Between a small air cylinder's body and its end cover we need a seal that also lets air across. Measure from the bore axis. The bore is 14 mm. At one end of the body two 2.4 mm air drillings open, 4.1 mm either side and 8.0 mm above; at the other end only one of them does. Each must connect with the bore, but the cover behind is flat.

Four M2.5 screws pass at 7.1 mm either side, 6.4 mm below and 10.1 mm above. They clamp with roughly 1,000 N each. The body is 19 mm wide. On one side, 6 mm switches slide past at axis height in a groove whose floor is 8.95 mm out. Above, jaws 12.44 mm wide overrun the end face by 0.1 mm, with soles at 12.13 mm and 0.5 mm chamfers along their lower edges. Air reaches 7 bar, temperature -20 to 82 °C. Make 2,000 a year.

The air has to cross within the thickness of the seal, so two 2 mm notches run from the bore opening to the drillings. One is idle at the end with a single drilling, and the same gasket fits both ends. In 0.8 mm material each gives 1.6 mm² of passage.

That rules out soft rubber, which the screws would squeeze into the notches. I use a hard card of nitrile-bonded aramid fibre. About 4,000 N on some 190 mm² is 21 MPa, which seats it with little loss of thickness.

The outline is 18.4 mm wide. It is cut back 0.35 mm at the sides, to 8.85 mm from the axis, so the switches pass. Along the guide the top edge drops to 11.8 mm, 0.33 mm under the jaws. The screw holes are 2.7 mm and leave only 0.75 mm to the side edge. Webs that narrow tear easily under a steel-rule die, so the sheet is laser-cut.

CAD program (FreeCAD, mm):

```python
"""Gasket. Its two notches lead the closing air between the drillings and the end of the bore.

The origin is 8.9 mm below the bore axis, in the plane of one face and 0.3 mm below the lower edge; y points up.
"""

import math

import FreeCAD as App
import Part
from FreeCAD import Vector

BORE, BORE_Z = 14, 8.9  # diameter, and height of its axis above the origin
PASSAGE_X = 4.1
PASSAGE_Z = 16.9
PLATE_W = 18.4
PLATE_Z = (0.3, 21.3)
PLATE_R = 0.3
SIDE_RELIEF, SIDE_RELIEF_L = 0.35, 7  # clears the switches
GUIDE_RELIEF, GUIDE_RELIEF_L = 0.6, 11.6  # clears the jaws
GASKET_T = 0.8  # hard fibre jointing, a solid seat for the screws: at their 0.5 N m it bears 21 MPa, and gives only some hundredths
GASKET_NOTCH = 2
SCREW_X, SCREW_Z = 7.1, (2.5, 19)
SCREW_HOLE = 2.7
SCREW_PLACES = [(side * SCREW_X, z) for z in SCREW_Z for side in (-1, 1)]


def plate_corners():
    """Outline of the end plate and its gasket, anticlockwise from the lower right corner."""
    x, (low, high) = PLATE_W / 2, PLATE_Z
    below, above = BORE_Z - SIDE_RELIEF_L / 2, BORE_Z + SIDE_RELIEF_L / 2
    right = [(x, low), (x, below - SIDE_RELIEF), (x - SIDE_RELIEF, below), (x - SIDE_RELIEF, above), (x, above + SIDE_RELIEF),
             (x, high), (GUIDE_RELIEF_L / 2 + GUIDE_RELIEF, high), (GUIDE_RELIEF_L / 2, high - GUIDE_RELIEF)]
    return right + [(-u, v) for u, v in reversed(right)]


def notch_slot(axis, notch):
    """Round-ended slot from the bore axis to the end of the notch."""
    along = Vector(notch).normalize() * (GASKET_NOTCH / 2)
    across = Vector(-along.y, along.x, 0)
    end = axis + notch
    wire = Part.Wire([
        Part.LineSegment(axis - across, end - across).toShape(),
        Part.Arc(end - across, end + along, end + across).toShape(),
        Part.LineSegment(end + across, axis + across).toShape(),
        Part.LineSegment(axis + across, axis - across).toShape(),
    ])
    return Part.Face(wire).extrude(Vector(0, 0, GASKET_T))


corners = [Vector(x, y, 0) for x, y in plate_corners()]
outline = Part.Face(Part.makePolygon(corners + corners[:1]))
gasket = outline.extrude(Vector(0, 0, GASKET_T))
gasket = gasket.makeFillet(PLATE_R, [e for e in gasket.Edges if e.BoundBox.ZLength > GASKET_T / 2])

for x, y in SCREW_PLACES:
    gasket = gasket.cut(Part.makeCylinder(SCREW_HOLE / 2, GASKET_T, Vector(x, y, 0)))

axis = Vector(0, BORE_Z, 0)
bore = Part.makeCylinder(BORE / 2, GASKET_T, axis)
# the seam of the bore lies in a notch, so that it splits no face
bore.rotate(axis, Vector(0, 0, 1), math.degrees(math.atan2(PASSAGE_Z - BORE_Z, PASSAGE_X)))
gasket = gasket.cut(bore)
for side in (-1, 1):
    gasket = gasket.cut(notch_slot(axis, Vector(side * PASSAGE_X, PASSAGE_Z - BORE_Z, 0)))

result = gasket.removeSplitter()
Part.show(result)
```
